A height-holding drone reads air pressure with a sensor of about 2 × 2.5 mm, 0.95 mm tall, that happens to sit just inside a side vent. Rotor wash and daylight reaching its port upset the reading, so it needs a shield that still lets the static pressure through. Taking the sensor's centre on its board as datum, a second board lies 2.0 mm above, and that board's edge is only 0.6 mm away on the vent side. The shield is fitted to the upper board before the two are joined. One per craft, 100,000 a year.

The shield must stop gusts and light but pass slow pressure changes, which open-cell foam does.

Between the sensor's top and the upper board there is 2.0 - 0.95 = 1.05 mm. Foam 1.5 mm thick is squeezed by 30% there, so it stays in contact with the sensor. At 3 × 3.5 mm it overlaps the sensor by 0.5 mm all round.

Only the top face is adhesive. It sticks to the upper board, and no glue can close the sensor's port.

On the vent side 0.9 mm of the foam stands out past the upper board's edge and isn't pressed down. That is the weak side of the shield, and the height reading has to be tested in the rotors' wash. The blank is die-cut from sheet, with 0.5 mm corners.

The model, in CadQuery:

```python
"""Barometer cover. Open-cell foam under the upper board, squeezed by 30% onto the barometer, against the rotors' wash and daylight. Only its top is adhesive, so the sensor's port stays open.

Drawn unsqueezed. The origin is the middle of its underside, 0.5 mm above the sensor's board and over the sensor's centre; the vent is toward +x."""

import cadquery as cq

PAD_CORNER = 0.5
COVER_L = 3
COVER_W = 3.5
COVER_T = 1.5

result = (
    cq.Workplane("XY")
    .rect(COVER_L, COVER_W)
    .extrude(COVER_T)
    .edges("|Z")
    .fillet(PAD_CORNER)
)
```
